The shoulder motor of a robot arm sticks out of its iron housing and needs a closed cover against dust, coolant and knocks. We build 300 a year.

Datum: the motor's axis where it meets the housing's machined rim; x to the rear, y up, z outward.
- The rim's outline is a Ø207 circle with a rounded lobe of radius 41.5 centred at (62, −117), joined by straight flanks.
- It has four M6 threads at (45, 85), (−96, 0), (−33, −90) and (96, −60).
- A nitrile gasket, 0.8 mm thick when squeezed, lies between.
- The motor is 130 mm square and reaches z = 82; its last 36 mm is a round cap, Ø94.
- Its two plugs leave at z = 26, 80 mm from the axis, pointing rearward and 62° down. Plugs and wires need at least 60 mm beyond that to turn.

The cover comes off for service and shows on the finished arm.

With its lobe and sloping sides this is a deep, uneven shell. Sand-cast A356 makes it in one piece. A pressed shell would need tools that 300 a year do not repay.

The outline follows the rim, at Ø208. The lobe points the same way as the plugs and leaves them more than 80 mm inside. The sides taper slightly over the first 51 mm, which also draws the pattern, then slope in to a Ø152 face at z = 93. Inside, that leaves 7 mm behind the motor. Walls are about 4 mm.

The screws sit in 18 mm wide recesses that open to the side, on a flange about 6 mm thick. Short M6 × 16 screws then do, where screws through the full depth would be several times as long. The shell's wall runs round behind each recess, so the inside stays closed.

Only the rim is faced, for the gasket, and the holes and recesses are machined. The rest is painted as cast.

The model, in CadQuery:

```python
"""Shoulder cover."""

import math
import cadquery as cq


def polar(radius, angle, centre=(0, 0)):
    return centre[0] + radius * math.cos(math.radians(angle)), centre[1] + radius * math.sin(math.radians(angle))


BLEND = 6
STOCK = 3
CLEARANCE = 6.6  # ISO 273
RUBBER_BED = 0.8
COVER_WALL = 4
SHOULDER_SEAM, SHOULDER_BREAK, SHOULDER_END = -104, -155, -197
SHOULDER_COVER, SHOULDER_FACE = 208, 152
LOBE_AT, LOBE_ANGLE = (62, -117), 142  # centre of the lobe's tip from J2; direction of its front flank
WAIST = 60  # radius between the circle and the lobe's front flank
SHOULDER_SLOTS, SLOT = [polar(96, a) for a in (62, 180, 250)] + [(96, -60)], 18
GRIP = 7


def slot(width, spot, start, end):
    """A slot from a screw's spot outwards, between two levels."""
    x, y = spot
    return (
        cq.Workplane("XY", origin=(1.15 * x, 1.15 * y, start))
        .slot2D(0.3 * math.hypot(x, y) + width, width, math.degrees(math.atan2(y, x)))
        .extrude(end - start)
    )


def lobed(d, z):
    """The shoulder cover's outline: a circle with a lobe over the motor's plugs."""
    r = d / 2
    tip = r - LOBE_AT[0]
    flank = polar(tip, LOBE_ANGLE + 90, LOBE_AT)
    normal = polar(1, LOBE_ANGLE + 90)
    reach = flank[0] * normal[0] + flank[1] * normal[1] + WAIST
    # centre of the waist's arc, which touches the circle and the flank
    waist = polar(-math.sqrt((r + WAIST) ** 2 - reach**2), LOBE_ANGLE, polar(reach, LOBE_ANGLE + 90))
    first = math.degrees(math.atan2(-waist[1], -waist[0]))
    last = LOBE_ANGLE - 90
    return (
        cq.Workplane("XY", origin=(0, 0, z))
        .moveTo(r, 0)
        .threePointArc((0, r), polar(WAIST, first, waist))
        .threePointArc(polar(WAIST, (first + last) / 2, waist), polar(WAIST, last, waist))
        .lineTo(*flank)
        .threePointArc(polar(tip, -60, LOBE_AT), polar(tip, 0, LOBE_AT))
        .close()
    )


def stacked(*layers):
    """Lofts through outlines of (diameter, z)."""
    sections = cq.Workplane("XY")
    for d, z in layers:
        sections = sections.add(lobed(d, z).val())
    return sections.toPending().loft(ruled=True)


outside = (
    stacked(
        (SHOULDER_COVER, -STOCK),
        (SHOULDER_COVER - 3, SHOULDER_SEAM - SHOULDER_BREAK),
        (SHOULDER_FACE, SHOULDER_SEAM - SHOULDER_END),
    )
    .faces(">Z")
    .edges()
    .fillet(BLEND)
)

top = SHOULDER_SEAM - SHOULDER_END - COVER_WALL
core = stacked(
    (SHOULDER_COVER - 2.5 * COVER_WALL, -STOCK),
    (SHOULDER_COVER - 3 - 2 * COVER_WALL, SHOULDER_SEAM - SHOULDER_BREAK - 1),
    (SHOULDER_FACE - COVER_WALL, top),
)
for spot in SHOULDER_SLOTS:
    core = core.cut(slot(SLOT + 2 * COVER_WALL, spot, -STOCK, top))

cover = outside.cut(core)
cover = cover.cut(cq.Workplane("XY", origin=(0, 0, RUBBER_BED)).rect(400, 400).extrude(-10))
cover = cover.cut(cq.Workplane("XY").pushPoints(SHOULDER_SLOTS).circle(CLEARANCE / 2).extrude(GRIP))
for spot in SHOULDER_SLOTS:
    cover = cover.cut(slot(SLOT, spot, GRIP, 100))

result = cover
```
